A 24 mm thick sandwich ramp leaf needs its outer edge closed, stiffened and guarded.

- Datum: x from mid-leaf, y from the leaf's outer edge, z from its underside.
- Panel: 21.4 mm thick, edge at y = 4, glued from x = -492 to 492. The running surface is at z = 23.4 and starts at y = 20.3.
- A wheel must be turned back by an edge at least 20 mm above that surface, and above z = 25 nothing may reach in past y = 17.
- A 1 mm plastic cap, on 0.5 mm foam tape, covers the guard's outer face and top, up to z = 50.
- End pieces plug in from x = 520 outward, with screws from below at x = ±530 and ±549, y = 12. Their faces stand at x = ±560.3 underneath and lean outward by 8° as they rise.
- Carrying straps are riveted below at x = ±65 and ±91, y = 12, each pair taking 125 N. Over each rivet the panel has a 9.5 mm hole, open below, in which the tail is set.
- The leaf spans 1,424 mm with 1,226 N in the middle and may bend 14 mm. Without this piece its second moment is about 48,000 mm⁴.
- Outdoors; 4,000 a year.

The rest of the leaf alone would sag about 22 mm, so the guard must work as part of the beam. One 6061-T6 extrusion does both: a jaw over the panel's edge and a hollow curb on top, rising to z = 48.5.

Metal so far from the neutral axis counts most. The leaf reaches about 95,500 mm⁴ and bends 11 mm. The crown then sees 436,000 × 31.6 / 95,500 = 144 MPa, against a yield of 240. Walls are 1.3 mm, with 1.7 mm in the crown.

The jaw opens 21.7 mm, which leaves 0.15 mm for glue on each side, and its tips have lead-ins for pushing it on. The curb narrows from 11.7 mm at its foot to 7 mm on top. The bar is sawn at 8° at both ends, 1,120 mm long underneath, drilled with eight 4.1 mm holes and anodised.

The model, in CadQuery:

```python
"""Side rail. A channel over the panel's outer edge, with the hollow curb on it."""

from math import radians, tan
import cadquery as cq

LENGTH = 1450
UPRIGHT = 60  # taller than any piece
DECK_T = 0.76
BOTTOM_T = 0.46
CORE_T = 20
WALL, EDGE_R = 1.3, 0.5  # of the rail
BOND, JAW_GLUE = 0.1, 0.15  # glue lines: under each skin, and between each skin and the jaws
BOTTOM_Z = WALL + JAW_GLUE
CORE_Z = BOTTOM_Z + BOTTOM_T + BOND
CORE_TOP = CORE_Z + CORE_T
DECK_Z = CORE_TOP + BOND
RAIL_X = 560
MITRE = 8
INSET, BORDER = 2, 20  # web and flange tips from the leaf's edge
LEAD_IN = (2, 0.4)  # at the flange tips
BORDER_Z = DECK_Z + DECK_T + JAW_GLUE + WALL
CURB_Z, CURB_FOOT, CURB_TOP, CURB_R = 50, (0.8, 15.5), (4, 14), 2.5
CAP_T = 1
TAPE_T = 0.5
HOLLOW_Z = 46.8  # inside the curb, whose crown is thicker than its walls
TIP_X = LENGTH / 2
TAB_X = 78
HOLE_D = 4.1
HOLE_Y = 12
PLUG_SCREWS, TAB_RIVET_PITCH = (530, 549), 26
SCREWS = [s * x for s in (-1, 1) for x in PLUG_SCREWS]
TAB_RIVETS = [s * TAB_X + k * TAB_RIVET_PITCH / 2 for s in (-1, 1) for k in (-1, 1)]
RAIL_HOLES = sorted(SCREWS + TAB_RIVETS)


def curb(inset):
    """The curb's outline, so far inside the cap's surface."""
    z, r = CURB_Z - inset, max(CURB_R - inset, EDGE_R)
    return [(CURB_FOOT[0] + inset, BORDER_Z), (CURB_FOOT[1] - inset, BORDER_Z), (CURB_TOP[1] - inset, z, r), (CURB_TOP[0] + inset, z, r)]


def flange_tip(z, inward):
    """The tip of a jaw's flange whose outer face lies at z, from that face round to the lead-in."""
    return [(BORDER, z, 0.4), (BORDER, z + inward * (WALL - LEAD_IN[1]), 0.4), (BORDER - LEAD_IN[0], z + inward * WALL)]


def drafted(a, b, lean):
    """An upright strip, from a to b at z = 0, that narrows as it rises (or widens, with a negative lean)."""
    k = tan(radians(lean)) * UPRIGHT
    return [(a - k, -UPRIGHT), (b + k, -UPRIGHT), (b - k, UPRIGHT), (a + k, UPRIGHT)]


def outline(points):
    """A polygon; a corner's third number is its radius."""
    corners = [p[:2] for p in points]
    shape = cq.Sketch().polygon([*corners, corners[0]])
    for x, y, radius in (p for p in points if len(p) == 3):
        shape = shape.vertices(cq.selectors.NearestToPointSelector((x, y, 0))).fillet(radius).reset()
    return shape


web = INSET + WALL
jaw = [(INSET, 0, EDGE_R), *flange_tip(0, 1), (web, WALL, EDGE_R), (web, BORDER_Z - WALL, EDGE_R), *flange_tip(BORDER_Z, -1)[::-1]]
outer_foot, inner_foot, *top = curb(CAP_T + TAPE_T)
profile = outline([*jaw, (*inner_foot, WALL), *top, outer_foot, (INSET, BORDER_Z - WALL)])
hollow = outline([(y, min(z, HOLLOW_Z), EDGE_R) for y, z, *_ in curb(CAP_T + TAPE_T + WALL)])

mitred = cq.Workplane("XZ").polyline(drafted(-RAIL_X, RAIL_X, -MITRE)).close().extrude(BORDER, both=True)
holes = cq.Workplane("XY").pushPoints([(x, HOLE_Y) for x in RAIL_HOLES]).circle(HOLE_D / 2).extrude(WALL)

rail = (
    cq.Workplane("YZ")
    .placeSketch(profile)
    .extrude(TIP_X, both=True)
    .cut(cq.Workplane("YZ").placeSketch(hollow).extrude(TIP_X, both=True))
    .intersect(mitred)
    .cut(holes)
)

result = rail
```
